- Holds one of four M4 screws that keep a removable hatch on a drone's body.
- Datum: body centre in the arm plane. The screw enters square to the skin at height 90 mm, 42° left of the nose.
- The outer skin there lies at radius 195 mm at height 54, 182 at height 72 and 164 at height 90.
- Fixed shell: 1.2 mm ASA, ending at height 72. The lug can only be attached to its inside.
- Hatch: 1.2 mm ASA, from height 75 upward, lifted off for service.
- A foam seal sits on the shell's rim from height 72 to 76 and reaches 2 mm inside the wall. It must not be pinched.
- Load: a quarter of roughly 15 N of air lift at 50 km/h, plus hand tightening.
- Outdoors; 50 a year.

The screw sits above the rim but the only place to hold on is below it, so the lug is a curved tongue bonded to the fixed shell and standing up behind the hatch. Its face must follow a doubly curved skin, which a PA12 powder print does without a tool.

It runs from height 54 to 96 and spans 7° of the body, about 20 mm at the screw. The tongue is 2.5 mm thick, but only about 1.9 mm between heights 66 and 72, where it slants inward. A 0.15 mm gap to the wall leaves room for glue from height 54 to 66; above that the face leaves the wall. Between heights 72 and 78 the face steps 2.3 mm further in, which clears the 2 mm of seal.

An 11 mm boss stands square to the skin at the screw. Its hole is for a brass M4 insert set with heat, since the hatch comes off often and a thread in nylon would wear. It is 5.6 mm wide, as the usual M4 insert needs, and leaves 2.7 mm of wall round it; a 5 mm hole would be 0.6 mm too small, and the displaced nylon would well up round the insert and strain the boss. The hole goes right through, so the screw's tip has room behind the insert.

CAD program (FreeCAD, mm):

```python
"""Front left hatch lug."""

from math import atan2, cos, degrees, hypot, radians, sin
import FreeCAD as App
import Part
from FreeCAD import Vector

ARMS = (30, 90, 150, 210, 270, 330)         # bearings of the arms
LOBE_END = 280
BODY = [(0, 274, 1.65, 2.2), (30, 226, 1.85, 2.6), (60, 196, 2.05, 2.8), (90, 191, 2.15, 2.8),   # bearing, reach, fullness above and below
        (120, 199, 2.25, 2.8), (150, 213, 2.5, 2.8), (180, 216, 2.6, 2.8)]
CROWN = 147
KEEL = 57
SHELL_T = 1.2
SEAM = 72
SEAL_H = 3
SEAL_INSIDE = 2
LOBE_START, LOBE_R, LOBE_FLARE, LOBE_BLEND = 160, 26, (0.27, 0.18), 30
HOLLOW_R, HOLLOW_DRAFT, HOLLOW_BLEND = 56, 0.05, 20
STUD_Z = 90
FRONT_STUD = 42
LUG_HALF, LUG_T, LUG_DROP, LUG_GLUE = 3.5, 2.5, 18, 0.15
CAN_X = -238


def sind(angle):
    return sin(radians(angle))


def cosd(angle):
    return cos(radians(angle))


def polar(r, angle):
    return r * cosd(angle), r * sind(angle)


def body_row(bearing):
    """Reach and fullness of the body toward any bearing: a fair curve through the rows of BODY."""
    k = min(int(abs(bearing) / 30), 5)
    t = abs(bearing) / 30 - k
    rows = [BODY[abs(i) if i < 7 else 12 - i][1:] for i in range(k - 1, k + 3)]
    return [b + t * (c - a + t * (2 * a - 5 * b + 4 * c - d + t * (3 * (b - c) + d - a))) / 2 for a, b, c, d in zip(*rows)]


def blended(a, b, over):
    """The lesser of two distances, with the corner between the two faces filleted over that width."""
    return min(a, b) - max(over - abs(a - b), 0) ** 3 / (6 * over ** 2)


def off_skin(x, y, z):
    """About how far a point lies outside the canopy: the body and six flared lobes, less the canister's hollow."""
    reach, above, below = body_row(degrees(atan2(y, x)))
    high, n = (CROWN, above) if z > 0 else (KEEL, below)
    gap = hypot(x, y, z) * (1 - ((hypot(x, y) / reach) ** n + abs(z / high) ** n) ** (-1 / n))
    for bearing in ARMS:
        along, across = polar(hypot(x, y), degrees(atan2(y, x)) - bearing)
        if along > abs(across) / 2:
            wide, tall = (LOBE_R + (LOBE_END - max(along, LOBE_START)) * flare for flare in LOBE_FLARE)
            gap = blended(gap, tall * (hypot(across / wide, z / tall, max(LOBE_START - along, 0) / wide) - 1), LOBE_BLEND)
    return -blended(-gap, hypot(x - CAN_X, y) - HOLLOW_R - abs(z) * HOLLOW_DRAFT, HOLLOW_BLEND)


def skin_slope(x, y, z):
    return [off_skin(x + a, y + b, z + c) - off_skin(x - a, y - b, z - c) for a, b, c in ((0.5, 0, 0), (0, 0.5, 0), (0, 0, 0.5))]


def on_skin(point, depth=0, keep=(0, 0, 0)):
    """The point projected onto the skin, or to that depth under it, without moving along 'keep'."""
    for last in (False,) * 5 + (True,):
        slope = skin_slope(*point)
        lost = sum(s * k for s, k in zip(slope, keep))
        way = [s - lost * k for s, k in zip(slope, keep)]
        step = (depth * hypot(*slope) if last else off_skin(*point)) / hypot(*way) ** 2
        point = tuple(p - w * step for p, w in zip(point, way))
    return point


def level_point(bearing, z, depth=0):
    """Where the skin crosses height z toward that bearing."""
    near, far = 1, 320
    for _ in range(14):
        middle = (near + far) / 2
        near, far = (middle, far) if off_skin(*polar(middle, bearing), z) < 0 else (near, middle)
    return Vector(*on_skin((*polar(near, bearing), z), depth, (0, 0, 1)))


def spline(points):
    curve = Part.BSplineCurve()
    curve.interpolate(points)
    return curve.toShape()


bearing = FRONT_STUD

under = SHELL_T + LUG_GLUE
stud = level_point(bearing, STUD_Z)
outward = Vector(*skin_slope(*stud)).normalize()
stud = stud - outward * under
sections = []
for z in range(SEAM - LUG_DROP, STUD_Z + 7, 6):
    face = under + (SEAL_INSIDE + 0.3) * (SEAM <= z <= SEAM + 2 * SEAL_H)                  # it steps round the seal
    outer, inner = ([level_point(bearing + k * LUG_HALF, z, depth) for k in (-1, 0, 1)] for depth in (face, face + LUG_T))
    sections.append(Part.Wire([spline(outer), Part.makeLine(outer[2], inner[2]), spline(inner[::-1]), Part.makeLine(inner[0], outer[0])]))

part = Part.makeLoft(sections, True, True)
part = part.fuse(Part.makeCylinder(11 / 2, 7, stud - outward, -outward))
part = part.cut(Part.makeCylinder(5.6 / 2, 10, stud + outward, -outward))                  # for a heat-set M4 insert

result = part
Part.show(result)
```
